Crews steer a hanging panel lifter with hand ropes, one at each side. Each rope clips to a small anchor near the top of the lifter's frame.

- The anchor sits on the flat outer face of an upright, a 12.7 mm steel plate that is 88 mm wide there.
- The rope ends in a snap hook of 10 mm wire. It closes round a section of up to 12 x 12 mm and must turn freely without touching the upright.
- One person pulls with up to 500 N, in any direction, including square to the anchor's flat.
- It must have no sharp corners, as ropes and gloves rub on it.
- It stays outdoors.
- 300 are needed a year, two per lifter.

A flat lug welded by its edge is enough: S355 plate, 9.53 mm thick, laser-cut with its hole in the same run and coated with the frame.

The 12 mm hole takes the 10 mm wire. Its centre is 28 mm from the upright, so 22 mm stay free behind the wire. Outside the hole, 8 mm of plate remain at the tip and 9 mm at the sides, and the snap hook closes round that section.

The worst pull is across the plate, with the hook round the tip. It bears on the strip outside the hole, at most 42 mm from the upright, and gives 500 x 42 = 21 N m at the weld, on a root 30 mm high: 21,000 / 454 = 46 MPa.

The two outer corners are rounded to 6 mm for ropes and gloves. The laser leaves the edges of both faces and of the hole square, too sharp for either, so all but those at the root are rounded to 1 mm before the lug is welded on and coated. The root stays square for its weld. The shape is symmetrical, so the same piece serves both sides.

CAD program (CadQuery, mm):

```python
"""Rope lug."""

import cadquery as cq

LUG_PLATE = 9.53
ROPE_LUG_LENGTH = 42
ROPE_LUG_HEIGHT = 30
ROPE_HOLE = 12
ROPE_HOLE_OUT = 28

result = (
    cq.Workplane("XY")
    .box(ROPE_LUG_LENGTH, ROPE_LUG_HEIGHT, LUG_PLATE, centered=(False, True, False))
    .edges("|Z and >X")
    .fillet(6)
    .faces(">Z")
    .workplane(origin=(ROPE_HOLE_OUT, 0, 0))
    .hole(ROPE_HOLE)
    # Ropes and gloves rub on all edges but the root's
    .faces("|Z")
    .edges("not <X")
    .fillet(1)
)
```
